A mains-fed floor machine carries its supply lead on a thin rod, so that the lead stays off the fresh surface. This piece holds the rod on the handle.

- Handle: painted steel tube, 32 mm outside. Datum is the tube's axis at the clamp's middle. The tube is straight for only 12 mm to one side of it.
- Rod: stainless steel, 5 mm, square to the tube; it can be threaded at its foot.
- Load: the lead pulls down with 5 N at 450 mm from the tube's axis.
- The clamp comes off sideways, without tools, whenever the control box's lid is opened.
- The rod isn't earthed and must stay electrically apart from the handle.
- Outdoor transport, cement dust; 150 a year.

Insulation rules out metal, so the clamp is acetal. It is milled from a block as a disc 74 mm across and 20 mm thick, which stays within the tube's straight part.

**Grip.** A slot 32.2 mm wide, open to one side, ends in a half-round seat. The clamp therefore slides off once its M6 wing screw is slackened. The lead's moment about the tube is 5 N × 0.45 m = 2.25 N m. With friction of 0.2 at the screw and the seat opposite, 2.25/(2 × 0.2 × 0.016) = 350 N holds it, which fingers can reach on such a screw.

**Rod.** Opposite the opening there are 20.9 mm of solid wall. The outer 10 mm are bored 5.1 for the rod's plain shank, and the M5 thread begins behind it. So the bending, greatest where the rod leaves the clamp, falls on the full 5 mm and not on a thread root.

The M5 hole is blind, so that the clamp insulates surely: if it ran on into the seat, a rod with 11 mm of thread would touch the tube, and a shorter one would have only an open gap before it, which wet cement dust can bridge. The hole is 19 mm deep from the outside with the drill's point, which leaves 1.9 mm of acetal. The rod's designer is asked for a thread 6 mm long, which ends 3 mm short of the hole's bottom.

The part in build123d (millimetres):

```python
"""Boom clamp."""

from build123d import *

FORE = (0, -1, 0)
RIGHT = (1, 0, 0)
BASE = (Align.CENTER, Align.CENTER, Align.MIN)
CUT = Mode.SUBTRACT
HANDLE_D = 32
BOOM_D = 5
BOOM_CLAMP_D = 74
BOOM_CLAMP_T = 20
BOOM_SHANK = 10
BOOM_HOLE = 19  # blind, with the drill's point: 1.9 of acetal parts the rod from the handle


def on(point, way):
    """A place whose z axis points that way."""
    return Location(Plane(point, z_dir=way))


def holes(points, facing, d, depth):
    """Plain holes in a face that looks toward facing; a thread is drawn at its major diameter."""
    with Locations(*[on(p, -Vector(facing)) for p in points]):
        Cylinder(d / 2, depth, align=BASE, mode=CUT)


with BuildPart() as clamp:
    with BuildSketch() as sketch:
        Circle(BOOM_CLAMP_D / 2)
        with Locations((-BOOM_CLAMP_D / 2, 0)):
            SlotCenterToCenter(BOOM_CLAMP_D, HANDLE_D + 0.2, mode=CUT)
        fillet(sketch.vertices().group_by(Axis.X)[0], 1.5)
    extrude(amount=BOOM_CLAMP_T / 2, both=True)
    holes([(BOOM_CLAMP_D / 2, 0, 0)], RIGHT, BOOM_D, BOOM_HOLE)
    holes([(BOOM_CLAMP_D / 2, 0, 0)], RIGHT, BOOM_D + 0.1, BOOM_SHANK)
    holes([(0, -BOOM_CLAMP_D / 2, 0)], FORE, 6, BOOM_CLAMP_D / 2)

result = clamp.part
```
